A battery of 330 × 175 mm and 30 kg stands on this shelf, which is lowered into a buoy's round well of 400 mm bore. From the well's axis, with the battery's length along 0°, cable fittings may reach in to 179 mm at 0, 120 and 240°. An air pipe of 38.1 mm, 181 mm out at 68°, is the rail that the shelf rides on. Bundles of leads 32 mm across pass 163 mm out at 90 and 270° and must be free to stay behind when the shelf rises. In the upper of a buoy's two shelves, a rubber strip 2 mm thick covers the edge beside them. Four M8 screws at (±115, ±115) mm join posts above; the shelf rests on supports below, and the screws' 8 mm heads drop into cups 10 mm deep in them. Two M6 clamp rods pass at (0, ±93) mm, and an M8 leak probe at (-33, -115) mm. The air is damp. Sixty a year.

The shelf is 5052 sheet, 3.04 mm thick: it resists damp air, bends without cracking and is light to hoist. The battery's 294 N between supports 230 mm apart makes about 10.5 N m, or 21 MPa across the sheet's width.

Its outline follows a 197 mm radius, 3 mm inside the well, with flats 175 mm from the axis at 120 and 240° that pass the cable fittings by 4 mm. The leads and the pipe, which stay in the well, get notches open to the edge: 40 mm wide for the two lead bundles, which leaves 2 mm round them inside the rubber, and 1 mm clear round the air pipe, which keeps the shelf from turning.

Two lips, 130 mm wide and 24 mm high, are bent up at the battery's ends to stop it sliding. They stand 4 mm off it, so that the inside bend radius of 4 mm does not lift its edge. The clamp rods hold it down.

CAD program (FreeCAD, mm):

```python
"""Battery shelf."""

from math import cos, radians, sin

import FreeCAD as App
import Part
from FreeCAD import Vector


def sind(angle):
    return sin(radians(angle))


def cosd(angle):
    return cos(radians(angle))


def turned(x, y, angle):
    return x * cosd(angle) - y * sind(angle), x * sind(angle) + y * cosd(angle)


SHEET = 3.04
BEND_R = 4
CLEAR = {3: 3.2, 4: 4.5, 5: 5.5, 6: 6.6, 8: 9, 16: 18}
WELL_BORE_R = 200
PIPE_D = 38.1
PIPE_ANGLE = 68
PIPE_PLAY = 1
PIPE_AT = WELL_BORE_R - PIPE_D / 2
SHELF_R = 197
SHELF_FLAT = 175
RACK_RODS = [(x, y) for x in (-115, 115) for y in (-115, 115)]
SHELF_WAY_AT, SHELF_WAY_D = 163, 40
BATTERY_L = 330
LIP_W, LIP_H, LIP_AT = 130, 24, BATTERY_L / 2 + BEND_R
CLAMP_ROD_AT = 93
CLAMP_RODS = [(0, -CLAMP_ROD_AT), (0, CLAMP_ROD_AT)]
LEAK_AT = (-33, -115)


def holes(places, diameter):
    """Round holes as solids of their own, for the caller to cut out."""
    return [Part.makeCylinder(diameter / 2, SHEET, Vector(x, y, 0)) for x, y in places]


def notch(at, width, angle):
    """A round end about that place, open to the outside in the direction of the angle."""
    r = width / 2
    end = Part.Arc(Vector(0, r, 0), Vector(-r, 0, 0), Vector(0, -r, 0)).toShape()
    sides = Part.makePolygon([
        Vector(0, -r, 0),
        Vector(SHELF_R, -r, 0),
        Vector(SHELF_R, r, 0),
        Vector(0, r, 0),
    ])
    solid = Part.Face(Part.Wire([end, sides])).extrude(Vector(0, 0, SHEET))
    solid.Placement = App.Placement(Vector(at[0], at[1], 0), App.Rotation(Vector(0, 0, 1), angle))
    return solid


def shelf():
    cuts = []
    for angle in (0, 120, 240):
        flat = Part.makeBox(SHELF_R, 2 * SHELF_R, SHEET, Vector(SHELF_FLAT, -SHELF_R, 0))
        cuts.append(flat.rotated(Vector(0, 0, 0), Vector(0, 0, 1), angle))
    cuts += holes(RACK_RODS, CLEAR[8])
    for side in (-1, 1):
        cuts.append(notch((0, side * SHELF_WAY_AT), SHELF_WAY_D, side * 90))
    cuts.append(notch(turned(PIPE_AT, 0, PIPE_ANGLE), PIPE_D + 2 * PIPE_PLAY, PIPE_ANGLE))
    return Part.makeCylinder(SHELF_R, SHEET).cut(cuts)


def battery_shelf():
    """The flat part, up to the two lips' bends."""
    x = LIP_AT - BEND_R - 2
    sheet = shelf().common(Part.makeBox(2 * x, 4 * SHELF_R, SHEET, Vector(-x, -2 * SHELF_R, 0)))
    x = LIP_AT - BEND_R
    sheet = sheet.fuse(Part.makeBox(2 * x, LIP_W, SHEET, Vector(-x, -LIP_W / 2, 0))).removeSplitter()
    return sheet.cut(holes([LEAK_AT], CLEAR[8]) + holes(CLAMP_RODS, CLEAR[6]))


def bend(radius):
    """A quarter turn from the flat part up into the lip."""
    x, y, z = LIP_AT - BEND_R, -LIP_W / 2, SHEET + BEND_R
    return Part.Arc(
        Vector(x, y, z - radius),
        Vector(x + radius * cosd(45), y, z - radius * sind(45)),
        Vector(x + radius, y, z),
    ).toShape()


y = -LIP_W / 2
upright = Part.makePolygon([
    Vector(LIP_AT + SHEET, y, SHEET + BEND_R),
    Vector(LIP_AT + SHEET, y, LIP_H),
    Vector(LIP_AT, y, LIP_H),
    Vector(LIP_AT, y, SHEET + BEND_R),
])
root = Part.makeLine(Vector(LIP_AT - BEND_R, y, SHEET), Vector(LIP_AT - BEND_R, y, 0))
profile = Part.Wire([bend(BEND_R + SHEET), upright, bend(BEND_R), root])
lip = Part.Face(profile).extrude(Vector(0, LIP_W, 0))
other_lip = lip.mirror(Vector(0, 0, 0), Vector(1, 0, 0))

result = battery_shelf().multiFuse([lip, other_lip]).removeSplitter()
Part.show(result)
```
